Behind the rear cross member of a spraying drone, one support must hold the power board, two radars and the lower edge of a plastic cover, under 2 kg in all; its datum is the line of four M4 screws on the member's top face, 40 (shared with the battery connector) and 110 mm either side of the centreline. The member's rear face is 5.5 mm behind that line; the board stands upright on six posts, 18 and 64 mm down at 0 and ±95 mm across, and with its lid, plugs and bent leads needs 54 mm of depth. The radars, the right one by an angle bracket that faces it aft, hang 86 mm down on M3 screws 39 mm behind the datum at ±52 and ±88 mm, next to an 18 mm cable bush at 48 mm, and the cover's inner wall, 67.5 mm behind at the bottom and leaning forward by 1°, takes M3 screws 73 mm down at ±40 and ±110 mm; 3000 a year, washed down daily.

The neighbours ask for four faces: on top of the member, upright for the board, level for the radars, and nearly upright for the cover. One strip of sheet with three bends gives them all, so there are no joints to loosen.

I use 2 mm 5052-H32, 260 mm wide, laser-cut, bent and anodised. The top tab lies on the cross member, so the weight bears on metal and the screws keep the tab from tipping. The web drops 3 mm clear of the member's rear face. The floor reaches back to the cover and leaves 55 mm between web and lip for the board and its leads.

The lip is 18 mm high and leans 1° with the cover's wall, so the screws pull flat faces together. It also stiffens the floor's free edge.

Board posts and cover nuts are clinched into 4.2 mm holes, which gives a full thread in thin sheet. The radar screws pass through plain 3.4 mm holes.

The model, in OpenSCAD:

```openscad
// Rear tray. Hangs on the rear beam and carries the power board, two radars and the rear cover.
// Coordinates are the whole machine's, with y aft and z up; the datum line of the four M4 screws lies at y = 220, z = 526.

$fn = 96;
eps = 0.1;

REAR_Y = 185;
RAIL_Z = 496;
RAIL_W = 25;
RAIL_H = 60;
CHORD_OFF = 7;  // the four M4 screws stand this far behind the beam's middle
BEAM_OFF = 28;
BEAM_Y = REAR_Y + BEAM_OFF;
RAIL_TOP = RAIL_Z + RAIL_H / 2;
GROMMET_D = 18;
TRAY_T = 2;
TRAY_SCREW_XS = [-110, -40, 40, 110];
CLINCH_HOLE = 4.2;
REAR_BACK = 290;
REAR_LOW = 440;
REAR_WALL = 2.5;
REAR_DRAFT = 1;
COVER_SCREW_XS = [-110, -40, 40, 110];
COVER_SCREW_Z = 453;
REAR_TRAY_W = 260;
POWER_BOARD_Z = 485;
POWER_HOLES = [for (x = [-95, 0, 95], y = [-23, 23]) [x, y]];
RADAR_PITCH = 36;
CLEAR_M3 = 3.4;
CLEAR_M4 = 4.5;

REAR_WEB = BEAM_Y + RAIL_W / 2 + 3;
REAR_TAB = BEAM_Y + 1;
REAR_LIP = 18;
REAR_RADARS = [[-70, 259], [70, 259]];  // the right one looks aft from a bracket, the left one down at the ground
REAR_CABLE_HOLE = [0, 268];

function unit(v) = v / norm(v);
function left(v) = [-v.y, v.x];

// Points of the arc with radius r that rounds corner p between its neighbours.
function corner(before, p, after, r) =
    r == 0 ? [p] :
    let (
        a = unit(before - p),
        b = unit(after - p),
        half = acos(a * b) / 2,
        centre = p + unit(a + b) * r / sin(half),
        start = p + a * r / tan(half) - centre,
        from = atan2(start.y, start.x),
        sweep = (cross(-a, b) > 0 ? 1 : -1) * (180 - 2 * half),
        steps = ceil(abs(sweep) * $fn / 360)
    )
    [for (i = [0:steps]) let (w = from + sweep * i / steps) centre + r * [cos(w), sin(w)]];

// A closed outline of points [a, b, corner radius].
function blended(points) =
    let (n = len(points), flat = [for (p = points) [p.x, p.y]])
    [for (k = [0:n - 1], q = corner(flat[(k + n - 1) % n], flat[k], flat[(k + 1) % n], points[k][2])) q];

// Section of a bent sheet, whose one face runs through the points and whose
// thickness lies to the left; inner radii are one thickness.
module strip(line, t = TRAY_T) {
    last = len(line) - 1;
    ways = [for (k = [0:last - 1]) unit(line[k + 1] - line[k])];
    sides = [for (k = [0:last])
        let (
            p = line[k],
            a = ways[max(k - 1, 0)],
            b = ways[min(k, last - 1)],
            turn = cross(a, b),
            q = p + left(a + b) * t / (1 + a * b),
            bent = abs(turn) > 1e-6
        )
        [[p.x, p.y, !bent ? 0 : turn > 0 ? 2 * t : t],
         [q.x, q.y, !bent ? 0 : turn > 0 ? t : 2 * t]]];
    polygon(blended(concat(
        [for (k = [0:last]) sides[k][0]],
        [for (k = [last:-1:0]) sides[k][1]]
    )));
}

// Hole upwards through a level sheet whose underside is at p.
module hole_z(p, d) {
    translate([p.x, p.y, p.z - eps])
        cylinder(d = d, h = TRAY_T + 2 * eps);
}

// Hole aft through an upright sheet whose front face is at p.
module hole_y(p, d) {
    translate([p.x, p.y - eps, p.z])
        rotate([-90, 0, 0])
            cylinder(d = d, h = TRAY_T + 2 * eps);
}

// Places on the inside of the rear cover's back wall, with z pointing out.
module cover_screws() {
    for (x = COVER_SCREW_XS)
        translate([x, REAR_BACK - REAR_WALL - (COVER_SCREW_Z - REAR_LOW) * tan(REAR_DRAFT), COVER_SCREW_Z])
            rotate([REAR_DRAFT - 90, 0, 0])
                children();
}

lip = REAR_BACK - REAR_WALL;
rear_tray_line = [
    [REAR_TAB, RAIL_TOP],
    [REAR_WEB, RAIL_TOP],
    [REAR_WEB, REAR_LOW],
    [lip, REAR_LOW],
    [lip - REAR_LIP * tan(REAR_DRAFT), REAR_LOW + REAR_LIP]
];

difference() {
    rotate([90, 0, 90])
        linear_extrude(height = REAR_TRAY_W, center = true)
            strip(rear_tray_line);

    for (x = TRAY_SCREW_XS)
        hole_z([x, BEAM_Y + CHORD_OFF, RAIL_TOP], CLEAR_M4);

    for (p = POWER_HOLES)
        hole_y([p.x, REAR_WEB, POWER_BOARD_Z + p.y], CLINCH_HOLE);

    for (p = REAR_RADARS, s = [-1, 1])
        hole_z([p.x + s * RADAR_PITCH / 2, p.y, REAR_LOW], CLEAR_M3);

    hole_z([REAR_CABLE_HOLE.x, REAR_CABLE_HOLE.y, REAR_LOW], GROMMET_D);

    cover_screws()
        translate([0, 0, -3])
            cylinder(d = CLINCH_HOLE, h = 4);
}
```
